We need feet for the landing skids of a spraying drone, 80,000 a year. A skid is a painted aluminium tube, 28.6 mm outside. Measured from its middle, it runs straight for 311 mm each way and then bends up with a radius of 57 mm. One foot sits 284 mm from the middle on each side. It has to go on over the tube's open end and pass that bend, and afterwards stay where it is put.

The tube's underside should stay at least 5 mm off flat ground. Fully loaded the drone weighs 66.5 kg, and a hard landing on two legs puts 980 N on one foot. Expect stones, sun, pesticide and a daily hosing.

A soft ring that grips by its own stretch needs no screw or glue, so I mould it in EPDM of 70 Shore A, which stands sun, water and most sprays.

The bore is 27.8 mm, 0.8 mm under the tube. That stretches the rubber by 3 %: enough to hold it, little enough to push it round the bend with soapy water. From 284 mm there are 27 mm left to where the bend starts, so a length of 46 mm keeps the whole foot on straight tube.

Outside it measures 44 mm in the middle, which leaves 7.7 mm of rubber under the tube before it is loaded. It tapers to 42 mm at the ends. The mould parts at the thick middle and both halves draw off along the taper. The outer edges are rounded by 3 mm. It is the same all round, so it can turn on the tube without harm.

At 70 Shore A the rubber's modulus is about 5.5 MPa. Pressed in by 2 mm, the foot bears on some 17 x 42 mm, and the rubber there is squeezed by 14 % on average. Gripped between tube and ground, so thin a layer is about 1.7 times as stiff, and carries 17 x 42 x 0.14 x 5.5 x 1.7 = 935 N. The hard landing's 980 N therefore sinks it by about 2.1 mm and leaves about 5.6 mm under the tube, against the 5 mm asked. A softer rubber would use up that margin.

The part in CadQuery (millimetres):

```python
"""Foot. The origin is the foot's own middle, and the tube runs along z."""

import cadquery as cq

SKID_Z = 22
LEG_D = 28.575

r = LEG_D / 2 - 0.4
part = (
    cq.Workplane("XZ")
    .polyline([(r, -23), (SKID_Z - 1, -23), (SKID_Z, 0), (SKID_Z - 1, 23), (r, 23)])
    .close()
    .revolve(360, (0, 0), (0, 1))
    .edges(cq.selectors.RadiusNthSelector(1))
    .fillet(3)
)

result = part
```
